A gantry beam, 9,610 mm long between its end plates, needs a continuous upright web behind its truss posts. This part is the middle piece; two more continue it to the ends and will be cut to suit. No piece may be longer than 4 m. From mid-span, posts 40 mm wide stand every 1,210 mm, with their rear faces in one plane. The upper and lower chords leave 400 mm between them. Together with a back plate 232 mm behind it, the web closes a box that resists twist. The worst load is 10.4 kN of shear with 3.2 kN m of twist. The air is dry and dusty, and 12 are needed a year.

Seams between web pieces should fall on posts, which back the weld. With three pieces, two equal ends and none over 4 m, only the posts at 1,210 mm either side work: the middle is then 2,420 mm long and each end piece 3,595 mm. Each end lies on a post's centreline, so 20 mm of post lies behind it.

The sheet is 400 mm high to meet both chords, and 4 mm thick. Shear gives 10,400/(400 x 4) = 6.5 MPa. Twist adds 3.2 x 10⁶/(2 x 232 x 400) = 17 N/mm, or 4 MPa. A 4 mm panel 400 mm high buckles in shear at roughly 110 MPa, so it needs no stiffeners of its own between posts.

S235 welds readily to the chords and posts. The piece is a plain laser-cut rectangle without holes, which keeps the box closed.

The model, in CadQuery:

```python
"""Web middle."""

import cadquery as cq

BEAM = 600
CHORD_H = 100
GAP = BEAM - 2 * CHORD_H
BAY = 1210
WEB_T = 4


result = cq.Workplane("XY").rect(2 * BAY, GAP).extrude(WEB_T)
```
